A motor runs inside a steel can filled with helium at 16 bar, and its supply enters through a hermetic receptacle. We need the boss that seats this receptacle in the can's end, 300 a year.

The can's end is 4 mm thick and has a Ø22 hole, 15 mm above the can's axis. Another boss, Ø27, is centred 35 mm below the hole, so stay within Ø40.

The receptacle goes in from inside. Its Ø20 × 3 mm flange seats level with the can's inner face, over a 12 × 2 mm O-ring that the boss must house. Its M12 × 1 body runs 20 mm outward from there, with a flat 5.2 mm from its axis, on the left seen from outside. A jam nut, 18 mm across flats and 6 mm high, tightens it from outside. The receptacle must not turn with the nut.

The boss gives a thin can end the depth for an O-ring and a shaped hole. It is turned from 304L bar, which needs no paint on its sealing face and welds to the can; the hole is then milled.

A Ø21.9 spigot, 4 mm long, locates it in the can's hole and ends level with the inner face. The Ø33 flange outside is 3 mm thick and takes the weld.

The hole is Ø12.2 with a flat 5.3 mm from the axis. That is 0.1 mm clear of the receptacle's own flat, which therefore cannot turn with the nut.

The O-ring's recess opens inward, Ø17.3 × 1.5 mm, and the receptacle's Ø20 flange covers it. Helium pushes the flange onto the seat with 235 mm² × 1.6 MPa = 376 N, so pressure helps the seal and does not load the nut. Outside, the nut lies in a dish 1 mm deep.

CAD program (CadQuery, mm):

```python
"""Power boss."""

import math

import cadquery as cq

PLAY = 0.05  # on radius, between the spigot and the can's hole; the flat has twice this
GLAND = {1.5: (1.15, 2), 2: (1.5, 2.65), 3: (2.3, 4)}  # O-ring cord: depth and width of its room
CAN_T = 4
CAN_HOLE = 22
POWER_BOSS = 33
POWER_BOSS_H = 3
POWER_DISH = 1
POWER_THREAD = 12
POWER_HOLE = 12.2
POWER_FLAT = 5.2  # from the receptacle's axis to the flat that keeps it from turning


def ring_recess(bore, cord, z):
    depth, width = GLAND[cord]
    return cq.Workplane("XY", origin=(0, 0, z)).circle(bore / 2 + width).extrude(depth)


def flatted(d, flat):
    """A circle with a flat on its left, so far from the middle."""
    y = math.sqrt((d / 2) ** 2 - flat**2)
    return cq.Workplane("XY").moveTo(-flat, -y).threePointArc((d / 2, 0), (-flat, y)).close()


r, floor = POWER_BOSS / 2 - 1, POWER_BOSS_H - POWER_DISH
dish = (
    cq.Workplane("XZ")
    .polyline([(0, floor), (r - POWER_DISH, floor), (r, POWER_BOSS_H), (0, POWER_BOSS_H)])
    .close()
    .revolve(360, (0, 0), (0, 1))
)

result = (
    cq.Workplane("XY")
    .circle(POWER_BOSS / 2)
    .extrude(POWER_BOSS_H)
    .union(cq.Workplane("XY").circle(CAN_HOLE / 2 - PLAY).extrude(-CAN_T))
    .cut(dish)
    .cut(flatted(POWER_HOLE, POWER_FLAT + 2 * PLAY).extrude(CAN_T, both=True))
    .cut(ring_recess(POWER_THREAD, 2, -CAN_T))
)
```
